A servo that bends a prosthetic thumb sits on a small deck, and it needs a cover that is gripped and knocked all day.

Datum: the axis on which the deck swings, x toward the fingers, z toward the thumb, y across. The deck's top is at z 17.5, from x 7 to 52 and y −7 to 33.5, with 5 mm corners. It is 3 mm thick and has holes for 2.2 x 9.5 mm screws from below at x 13, y 22 and at x 46.3, y 20. The servo's case fills x 18.7 to 41.7 and y up to 29.4, and its top is at z 29.2; its lugs reach from x 14.2 to 46.2, but only at y 12.8 to 14.5. Its lead crosses above it at z 32. A 1.5 mm thick rod at y 0 runs to the thumb from the pin of a 6.5 mm crank, whose shaft is at x 36, z 23.5. The thumb's fork starts at x 43 and is 17 mm wide about y 0.

The lead, three 1.1 mm cores bunched to 2.4 mm across, leaves at x 7, y 1.5, z 20 and hangs free outside, where it can snag. A pull must not reach the servo. 30 per year.

I make it a rounded hood in PA12, printed in nylon powder and painted. With 1.6 mm walls it is light and stands knocks.

The crown reaches z 38. That leaves about 7 mm above the servo's middle, where the lead crosses. The hood stands on the deck's edge and follows its outline.

Two 5.6 mm bosses take thread-forming screws from below, so no screw shows where the hand grips. Their 1.8 mm pilot holes are 7.5 mm deep.

For the thumb, the front corner is cut away 0.3 mm clear of the fork, and a 2.6 mm slot lets the rod move.

The lead leaves through a notch in the lower edge, so the cover can go on after the lead is laid. The way is only 2.5 mm wide: a cable tie on the lead inside cannot pass it, and a pull ends there. Outside, the mouth is flared to spare the insulation.

The part in build123d (millimetres):

```python
"""Thumb cover."""

import math
from bisect import bisect
from functools import cache
from itertools import accumulate
from build123d import *

FORK_PLAY = 0.3
TAPPER_PILOT = 1.8
BOSS = 5.6
SLOT = 1  # half width of the rod's slot, before FORK_PLAY is added
HAND_ROWS = [(-2, -34, 35, -21, 16, (2.8, 3), -5), (10, -38.5, 39.5, -25, 18, (3, 3.4), -5), (26, -43, 44, -27.5, 19.5, (3.4, 3.8), -5),
             (50, -46, 46.5, -25.5, 19.5, (3.6, 4.4), -5), (72, -46.5, 46.5, -20.5, 18.5, (3.8, 5), -5), (92, -46.5, 46.5, -18, 16.5, (3.8, 5), -5)]
SHELL = 1.6
LEAD_WAY = 2.5
CARRIER_BACK, CARRIER_FRONT, CARRIER_SPAN, CARRIER_FLOOR = 7, 52, (-7, 33.5), (14.5, 17.5)
CARRIER_CHEEK = 8.5
CARRIER_WEB = 43
BEND_SERVO = (36, 23.45)
THUMB_COVER_ROWS = [(CARRIER_BACK, *CARRIER_SPAN, -7, 35, 3.8, 14), (32, *CARRIER_SPAN, -9, 38, 3.8, 14), (CARRIER_FRONT, *CARRIER_SPAN, -9, 38, 3.8, 14)]
THUMB_COVER_SCREWS = [(13, 22), (46.3, 20)]
THUMB_LEAD_AT, THUMB_TIE = (1.5, 20), 5  # where the lead leaves the cover, and how far inside a tie stops a pull on it
WRIST_FACE = -4
COLLAR_ROWS = [(-53, -36, 36, -35.5, 35.5, 2, 0), (-30, -36, 36, -32, 32, 2.1, 0), (WRIST_FACE, -36, 36, -27, 27, 2.2, 0)]
SOCKET_ROWS = [(-242, -37, 46, -43, 40, 2.1, -1), (-185, -39.5, 44, -42, 40, 2.1, -1), (-146, -39.5, 39.5, -39.5, 39.5, 2, 0), (-91.3, -37.8, 37.8, -37.8, 37.8, 2, 0)]
CUP_END = -114
CUP_DOME = 30
POD_ROWS = [(-223, -14.5, 14.5, 22, 51, 2.6, 38), (-184, -17.5, 17.5, 22, 62, 2.8, 44), (-150, -17.5, 17.5, 22, 67.5, 2.6, 46), (-124, -17.5, 17.5, 22, 70, 2.4, 46), (-92, -17.5, 17.5, 22, 70, 2.4, 46)]
LOW = (Align.CENTER, Align.CENTER, Align.MIN)
FAR = 200


def section(x, y0, y1, z0, z1, n, mid, slope, side):
    """The outline across X at x: y0 to y1 wide at height mid, z0 to z1 high. n: 2 an ellipse, 3 full, 6 nearly square; (above, below) if they differ. Both halves lean in from mid by slope, the draft."""
    y, half, edges = (y0 + y1) / 2, (y1 - y0) / 2, []
    for high, power in zip((z1 - mid, z0 - mid), n if isinstance(n, tuple) else (n, n)):
        if abs(high) < 1e-6:
            edges.append(Edge.make_line((x, y1, mid), (x, y0, mid)))
            continue
        lean = min(slope * abs(high), 0.6 * half)
        turns = [k * math.pi / 400 for k in range(401)]
        rise = [abs(math.sin(t)) ** (2 / power) if 0 < k < 400 else 0 for k, t in enumerate(turns)]
        fine = [Vector(x, y + (half - lean * r) * math.copysign(abs(math.cos(t)) ** (2 / power), math.cos(t)), mid + high * r) for t, r in zip(turns, rise)]
        run = [0, *accumulate((b - a).length for a, b in zip(fine, fine[1:]))]
        spots = [(bisect(run, s := run[-1] * k / 12) - 1, s) for k in range(1, 12)]
        points = [fine[0], *(fine[i] + (fine[i + 1] - fine[i]) * ((s - run[i]) / (run[i + 1] - run[i])) for i, s in spots), fine[-1]]
        ways = [Vector(0, -lean, way * high).normalized() * (run[-1] / 12) for way in (1, -1)]
        edges.append(Edge.make_spline(points, ways, parameters=list(range(13)), scale=False))
    return Wire([edges[side < 0], Edge.make_line((x, y0, mid), (x, y1, mid))] if side else edges)


def rounded(s, depth, how):
    """Rows that close the end s over depth: a "dome", a barrel about "y" or "z" (which narrows at its tip, for draft), or "flat" with an edge of that radius."""
    x, y0, y1, z0, z1, n, mid = s
    y, out = (y0 + y1) / 2, []
    for f in (0.12, 0.2, 0.3, 0.4, 0.5, 0.6, 0.7, 0.8, 0.87, 0.93, 0.97, 0.99, 1):
        fy, fz = {"dome": (f, f), "y": (1, f), "z": (f, 1 - (1 - f) ** 4 * 1.3), "flat": (1, 1)}[how]
        edge = abs(depth) * (1 - f) * (how == "flat")
        out.append((x + depth * (1 - math.sqrt(1 - f * f)), y + (y0 - y) * fy + edge, y + (y1 - y) * fy - edge, mid + (z0 - mid) * fz + edge, mid + (z1 - mid) * fz - edge, n, mid))
    return out


def even(rows):
    """Rows at even steps, on curves that pass through the given ones and never overshoot them: a loft through uneven sections bulges."""
    flat = [(*r[:5], *(r[5] if isinstance(r[5], tuple) else (r[5], r[5])), r[6]) for r in rows]
    steps = [math.hypot(b[0] - a[0], max(abs(v - u) for u, v in zip(a[1:5], b[1:5]))) for a, b in zip(flat, flat[1:])]
    rates = [[(v - u) / h for u, v in zip(a, b)] for a, b, h in zip(flat, flat[1:], steps)]
    slopes = [rates[0], *([2 * p * q / (p + q) if p * q > 0 else 0 for p, q in zip(a, b)] for a, b in zip(rates, rates[1:])), rates[-1]]
    out, count = [], min(max(round(sum(steps) / 15), 20), 40)
    for i in range(count):
        s, k = i * sum(steps) / (count - 1), 0
        while k < len(steps) - 1 and s > steps[k]:
            s, k = s - steps[k], k + 1
        t, h = s / steps[k], steps[k]
        r = [(1 + 2 * t) * (1 - t) ** 2 * a + t * (1 - t) ** 2 * h * p + t * t * (3 - 2 * t) * b + t * t * (t - 1) * h * q for a, b, p, q in zip(flat[k], flat[k + 1], slopes[k], slopes[k + 1])]
        out.append((*r[:5], (r[5], r[6]), r[7]))
    return out


def laid(rows, wall, start, end, past):
    rows = [(*r[:5], r[5] if len(r) > 5 else 2.5, r[6] if len(r) > 6 else (r[3] + r[4]) / 2) for r in rows]
    if wall:
        slope = lambda k, i: (rows[min(k + 1, len(rows) - 1)][i] - rows[max(k - 1, 0)][i]) / (rows[min(k + 1, len(rows) - 1)][0] - rows[max(k - 1, 0)][0])
        rows = [(r[0], *(r[i] + wall * math.hypot(1, slope(k, i)) * (1 if i % 2 else -1) for i in range(1, 5)), *r[5:]) for k, r in enumerate(rows)]
    for way, how in ((1, start), (-1, end)):
        first, rest = (rows[0], rows[1:]) if way > 0 else (rows[-1], rows[-2::-1])
        first = (first[0] + way * (wall if how else -past * bool(wall)), *first[1:])
        rows = ((rounded(first, way * max(how[0] - wall, 1), how[1]) if how else [first]) + rest)[::way]
    return even(rows)


def body(rows, wall=0.0, start=None, end=None, side=0, past=1.0, draft=1.5, at=Plane.XY):
    """A smooth solid along X through rows (x, y0, y1, z0, z1, n, mid); n and mid may be left off; mid = z0 (a flat bottom) is for solid bodies with square or dome ends only.
    start, end: (depth, "dome", "y", "z" or "flat") closes that end inside the first or last x, round or with an edge radius, and the next row lies further in than depth; None cuts it square and leaves it open.
    With wall: the room inside, which runs past an open end. side: 1 or -1 gives only what lies above or below mid; a room then reaches 1 past it, so that a half shell is the one less the other. at: where X, Y and Z lie."""
    rows = [(*r[:6], r[6] - side * bool(wall)) for r in laid(rows, wall, start, end, past)]
    near = [(rows[max(k - 1, 0)], rows[min(k + 1, len(rows) - 1)]) for k in range(len(rows))]
    steep = [min(math.hypot(1, max(abs(b[1] - a[1]), abs(b[2] - a[2])) / (b[0] - a[0])), 4) for a, b in near]
    return Solid.make_loft([at * section(*r, math.tan(math.radians(draft)) * s, side) for r, s in zip(rows, steep)])


@cache
def skin(name, wall=0.0):
    """The outer body of a shell, or the room that lies a wall's thickness inside it."""
    rows, ends = {
        "hand": (HAND_ROWS, {}),
        "collar": (COLLAR_ROWS, {}),
        "socket": (SOCKET_ROWS, {}),
        "cup": ([*SOCKET_ROWS[:3], (CUP_END, *SOCKET_ROWS[2][1:])], dict(end=(CUP_DOME, "dome"))),
        "pod": (POD_ROWS, {}),
        "thumb": (THUMB_COVER_ROWS, dict(start=(6, "flat"), end=(5, "flat"))),
    }[name]
    return body(rows, wall, draft=0, **ends)


def facing(at, way, x=None):
    return Location(Plane(origin=at, z_dir=way, x_dir=x or ((0, 1, 0) if way[0] else (1, 0, 0))))


LEAD_EXIT = facing((CARRIER_BACK, *THUMB_LEAD_AT), (1, 0, 0))


def bore(at, d, start, stop, mode=Mode.SUBTRACT):
    """A round hole, or with Mode.ADD a boss, along the Z of a frame."""
    with Locations(at * Pos(0, 0, min(start, stop))):
        Cylinder(d / 2, abs(stop - start), align=LOW, mode=mode)


def block(xs, ys, zs, mode=Mode.ADD, at=Location()):
    with Locations(at * Pos(sum(xs) / 2, sum(ys) / 2, sum(zs) / 2)):
        Box(abs(xs[1] - xs[0]), abs(ys[1] - ys[0]), abs(zs[1] - zs[0]), mode=mode)


deck = CARRIER_FLOOR[1]
with BuildPart() as bosses:
    for at in THUMB_COVER_SCREWS:
        bore(Pos(*at), BOSS, deck - 1, 40, Mode.ADD)
with BuildPart() as cover:
    add(skin("thumb"))
    add(skin("thumb", SHELL) - bosses.part, mode=Mode.SUBTRACT)
    split(bisect_by=Plane.XY.offset(deck), keep=Keep.TOP)
    block((CARRIER_WEB - FORK_PLAY, FAR), (-FAR, CARRIER_CHEEK + FORK_PLAY), (0, FAR), Mode.SUBTRACT)  # rod and fork
    block((BEND_SERVO[0], FAR), (-SLOT - FORK_PLAY, SLOT + FORK_PLAY), (BEND_SERVO[1], FAR), Mode.SUBTRACT)
    block((-LEAD_WAY / 2, LEAD_WAY / 2), (-FAR, 0), (-1, THUMB_TIE), Mode.SUBTRACT, LEAD_EXIT)  # a notch for the servo's lead, flared outside and too narrow for its tie
    bore(LEAD_EXIT, LEAD_WAY, -1, THUMB_TIE)
    with Locations(LEAD_EXIT * Pos(0, 0, -1)):
        Cone(LEAD_WAY / 2 + 2, LEAD_WAY / 2, 2, align=LOW, mode=Mode.SUBTRACT)
    for at in THUMB_COVER_SCREWS:
        bore(Pos(*at), TAPPER_PILOT, deck, deck + 7.5)

result = cover.part
```
